A 50:1 strain wave reducer, 7.0 mm thick, needs its flexible toothed member; 1,000 a year. Positions are from the reducer's rear face.

- Fixed gear: 102 internal teeth, from 0.3 to 1.9 mm. Output gear: 100 internal teeth, from 5.2 to 7.0 mm. Both have module 0.085 mm, tips at 8.57 mm and roots at 8.81 mm.
- The member must turn with the output gear and slip two teeth in the fixed one per cam turn.
- Two ball bearings inside, 8.2 mm outside and 1.6 mm wide, centred at 0.9 and 6.1 mm. They go in from the ends while round; a cam then springs them oval by 0.085 mm.
- The bearings have no other hold on the member along the axis.
- Torque: 0.13 N·m rated, 0.24 N·m peak.
- Cam speed 2,000 rpm for 2,000 h, greased.

Two bends per cam turn make 480 million in 2,000 h, so bending stress decides the shape. An open tube, 6.8 mm long, carries the same 100 teeth from end to end and serves both gears.

The wall under the teeth is 0.085 mm. Bent by the oval, plain wall sees 210,000 × 0.0425 × 0.255 / 17.16 = 133 MPa; peak torque adds 26 MPa of shear. The tooth roots are worse, by estimate 140 ± 430 MPa at rated torque, to be tested. Teeth 0.085 mm thick leave space for a 0.095 mm root radius.

The steel is 42CrMo4 bar at 38 to 42 HRC. The tube is turned and its 8.2 mm bore ground; a ring broach cuts the teeth last, so no heat distorts them.

Each bearing stops on a rib 1.6 mm from its end, which holds the tube both ways. The ribs are 0.06 mm high and 0.1 mm wide, so they hardly stiffen the wall. The mouths open to 8.26 mm as lead-ins.

The part in CadQuery (millimetres):

```python
"""Flexspline. The thin toothed tube, as it sits on the oval; it is made round.

Here z = 0 is the tube's rear end, 0.1 mm in front of the reducer's rear face; z points to the front.
"""

from math import asin, atan2, cos, hypot, pi, radians, sin, tan
import cadquery as cq

THICKNESS = 7.0
LEAD_IN = 0.3
MODULE = 0.085
FLANK_ANGLE = 25
FLEX_TEETH = 100
WAVE = MODULE  # how far the oval stands out at its long axis
FLEX_BORE = 8.2
FLEX_WALL = 0.085  # under the teeth
TOOTH_H = 0.12
TOOTH_W = 0.085  # at the pitch circle: thin teeth leave room for a root radius of a whole module
FLEX_PITCH_R = MODULE * FLEX_TEETH / 2
FLEX_ROOT_R = FLEX_BORE / 2 + FLEX_WALL
FLEX_TIP_R = FLEX_ROOT_R + TOOTH_H
FLEX_Z = 0.1
FLEX_W = THICKNESS - 2 * FLEX_Z
FLEX_MOUTH = 8.26  # the lead-in
RIB_BORE = 8.08
RIB_W = 0.1  # low and narrow, so that it hardly stiffens the wall beside the loaded teeth
OUTER_W = 1.6  # from the flexspline's end to its rib


def polar(r, angle):
    return r * cos(angle), r * sin(angle)


def toothed(count, flank, inner_r, outer_r, land=False):
    """The arcs of a toothed outline, three points (radius, angle) each; flank is two points on the first flank.

    Troughs are fully rounded; so are the crests, unless they keep a land of the turned circle.
    """
    (x0, y0), (x1, y1) = flank
    lean, half = atan2(y0 - y1, x1 - x0), pi / count
    offset = x0 * sin(lean) + y0 * cos(lean)
    crest = (offset - outer_r * sin(lean)) / (1 - sin(lean))
    trough = (inner_r * sin(lean + half) - offset) / (1 - sin(lean + half))
    x, y = polar(inner_r + trough, half)
    ends = [(outer_r - crest + crest * sin(lean), crest * cos(lean)), (x - trough * sin(lean), y - trough * cos(lean))]
    (top_r, top), (foot_r, foot) = [(hypot(x, y), atan2(y, x)) for x, y in ends]
    if land:
        top_r, top = outer_r, asin(offset / outer_r) - lean
    rounds = [[(top_r, -top), (outer_r, 0), (top_r, top)], [(foot_r, foot), (inner_r, half), (foot_r, 2 * half - foot)]]
    return [[(r, a + 2 * half * k) for r, a in points] for k in range(count) for points in rounds]


def bent(r, angle):
    """Where a point (radius, angle) of the round flexspline lies on the oval; the wall bends without stretching."""
    wall_r = (FLEX_BORE + FLEX_WALL) / 2
    along = WAVE * sin(2 * angle) * (1.5 * (r - wall_r) / wall_r - 0.5)
    return r + WAVE * cos(2 * angle), angle + along / r


def tooth_outline(rounds):
    """The wire of a toothed outline: its rounds, and the flanks between them."""
    arcs = [[polar(r, a) for r, a in points] for points in rounds]
    outline = cq.Workplane("XY").moveTo(*arcs[0][0])
    for arc, following in zip(arcs, [*arcs[1:], arcs[0]]):
        outline = outline.threePointArc(arc[1], arc[2]).lineTo(*following[0])
    return outline.close()


def oval_sections(profile):
    """The wires of a turned profile (diameter, z) that is sprung to the oval."""
    return [
        cq.Wire.makeEllipse(d / 2 + WAVE, d / 2 - WAVE, cq.Vector(0, 0, z), cq.Vector(0, 0, 1), cq.Vector(1, 0, 0))
        for d, z in profile
    ]


FLEX_FLANK = [(FLEX_PITCH_R + rise, TOOTH_W / 2 - rise * tan(radians(FLANK_ANGLE))) for rise in (0, MODULE)]
FLEX_ROUNDS = toothed(FLEX_TEETH, FLEX_FLANK, FLEX_ROOT_R, FLEX_TIP_R, land=True)
FLEX_SEAT = [(FLEX_MOUTH, 0), (FLEX_BORE, LEAD_IN), (FLEX_BORE, FLEX_W - LEAD_IN), (FLEX_MOUTH, FLEX_W)]
RIBS = [OUTER_W, FLEX_W - OUTER_W - RIB_W]


def flexspline_room():
    """The flexspline's bore, with a lead-in at each end and a rib behind each bearing."""
    room = cq.Workplane(obj=cq.Solid.makeLoft(oval_sections(FLEX_SEAT), True))
    for z in RIBS:
        rib = (
            cq.Workplane("XY", origin=(0, 0, z))
            .circle(FLEX_TIP_R)
            .ellipse(RIB_BORE / 2 + WAVE, RIB_BORE / 2 - WAVE)
            .extrude(RIB_W)
        )
        room = room.cut(rib)
    return room


tube = tooth_outline([[bent(r, a) for r, a in points] for points in FLEX_ROUNDS]).extrude(FLEX_W)

result = tube.cut(flexspline_room())
```
